An arm on a contactor's shaft works a small switch as the shaft turns 5°. Datum: the M6 thread in the shaft's flat front face; x to the right, z up.

- Two 3 mm pins stand 4.8 mm out of that face, at x −6, z −8 and at x 6, z 8.
- The switch's plunger is 50 mm in front of the face, at z −152. Its nose spans x −15 to −4.
- A 3 mm cross pin, x −15 to −3, lies 6.3 mm in front of the nose. A neck joins them at x −15 to −12.
- The arm holds the nose in with about 15 N, and must pull the cross pin if the switch sticks.
- It keeps 2 mm off the neck.
- The shaft's axis is 12.7 mm behind the face.
- A casting clamped on the shaft overhangs the face by 16 mm, with its underside at z 12.7.
- 400 a year.

The arm has to reach 50 mm forward and 152 down, and end between a nose and a pin 6.3 mm apart. A strip 4.76 thick and 22 wide fits there with 1.5 mm to spare. Laser cutting and two bends make it from mild steel, zinc plated. The lower pin's hole is reamed and the upper pin's slot milled after bending, as a laser holds only about 0.1 mm, and the hole's edge is 3.5 mm from the bend.

Sideways swivel is the risk, as the neck is close. One screw in a 6.6 hole would not prevent it, so the arm also sits on the two pins. The lower pin has a reamed hole of 3.03. The upper has a slot, 3.03 wide, that points at the lower one and forgives the spacing. The play of 0.03 over 20 mm moves the end by only 0.2 mm.

The left edge is cut back by 2.2 over the last 28 mm. That leaves 3 mm beside the neck, and still almost 5 mm of overlap with the nose.

The top edge ends at z 12. At z 12.7 it would touch the casting above it, and an arm cut 0.1 mm too tall would not go on its pins. Ending at z 12 leaves a gap of 0.7 mm, and 2.2 mm of metal over the slot.

The part in FreeCAD (millimetres):

```python
"""Economizer arm. About its screw in the shaft's front face."""

import math
import FreeCAD as App
import Part
from FreeCAD import Vector

STRIP = 4.76
STRIP_R = 5
CLEAR = {3: 3.4, 4: 4.5, 5: 5.5, 6: 6.6, 8: 9, 10: 11, 12: 13.5}  # clearance holes, ISO 273 medium
ARM_TOP = 12  # 0.7 under the casting that overhangs the shaft's face
ARM_W = 22
ARM_KNEE = -16
ARM_ANGLE = 34
ARM_L, ARM_DROP, ARM_TIP = 90, 152, 11  # its slant; the economizer's plunger under the shaft
ARM_DOWEL = (3, 10)
ARM_DOWEL_AT = (6, 8)
ARM_DOWEL_PLAY, ARM_SLOT_PLAY = 0.03, 0.6  # in the arm, the lower one stands in a reamed hole, and the upper one in a slot that points at it
ARM_RELIEF = (2.2, 28)  # the tail's outer edge is cut back so deep and so long, and passes the plunger's neck by 3
RIGHT = Vector(1, 0, 0)
FRONT = Vector(0, -1, 0)
SIDES = (-1, 1)
ARM_DOWEL_POINTS = [(s * ARM_DOWEL_AT[0], s * ARM_DOWEL_AT[1]) for s in SIDES]
ARM_SLOT_ANGLE = math.degrees(math.atan(ARM_DOWEL_AT[1] / ARM_DOWEL_AT[0]))


def sin(degrees):
    return math.sin(math.radians(degrees))


def cos(degrees):
    return math.cos(math.radians(degrees))


def tan(degrees):
    return math.tan(math.radians(degrees))


def round_bends(shape, points, radius):
    """Rounds the edges along x whose middles are at the points (y, z)."""
    middles = [Vector(0, y, z) for y, z in points]
    edges = [e for e in shape.Edges if any(e.CenterOfMass.distanceToPoint(m) < 1e-3 for m in middles)]
    return shape.makeFillet(radius, edges)


tail, tip, (deep, long) = -ARM_L * sin(ARM_ANGLE), -ARM_DROP - ARM_TIP, ARM_RELIEF
(lower, upper), bore = ARM_DOWEL_POINTS, ARM_DOWEL[0] + ARM_DOWEL_PLAY

# The bent strip: its section in y, z, first along the rear face, then back along the front face
knee = ARM_KNEE - ARM_L * cos(ARM_ANGLE)
miter = STRIP * tan(ARM_ANGLE / 2)
rear = [(tail, tip), (tail, knee), (0, ARM_KNEE), (0, ARM_TOP)]
front = [(tail - STRIP, tip), (tail - STRIP, knee + miter), (-STRIP, ARM_KNEE + miter), (-STRIP, ARM_TOP)]
corners = [Vector(-ARM_W / 2, y, z) for y, z in rear + front[::-1]]
arm = Part.Face(Part.makePolygon(corners + corners[:1])).extrude(RIGHT * ARM_W)
arm = round_bends(arm, [rear[1], front[2]], STRIP_R)
arm = round_bends(arm, [front[1], rear[2]], STRIP_R + STRIP)

# The relief in the tail's outer edge
relief = Part.makeBox(ARM_W / 2 + deep, STRIP, 2 * long, Vector(-ARM_W, tail - STRIP, tip - long))
relief = relief.makeFillet(2, [e for e in relief.Edges if abs(e.Length - STRIP) < 1e-6])

# The screw's hole and the lower dowel's
screw_hole = Part.makeCylinder(CLEAR[6] / 2, STRIP, Vector(0, 0, 0), FRONT)
dowel_hole = Part.makeCylinder(bore / 2, STRIP, Vector(lower[0], 0, lower[1]), FRONT)

# The upper dowel's slot
r, h = bore / 2, ARM_SLOT_PLAY / 2
slot = Part.Face(Part.Wire([
    Part.LineSegment(Vector(-h, 0, -r), Vector(h, 0, -r)).toShape(),
    Part.Arc(Vector(h, 0, -r), Vector(h + r, 0, 0), Vector(h, 0, r)).toShape(),
    Part.LineSegment(Vector(h, 0, r), Vector(-h, 0, r)).toShape(),
    Part.Arc(Vector(-h, 0, r), Vector(-h - r, 0, 0), Vector(-h, 0, -r)).toShape(),
])).extrude(FRONT * STRIP)
slot.rotate(Vector(0, 0, 0), FRONT, ARM_SLOT_ANGLE)
slot.translate(Vector(upper[0], 0, upper[1]))

for tool in (relief, screw_hole, dowel_hole, slot):
    arm = arm.cut(tool)

result = arm
Part.show(result)
```
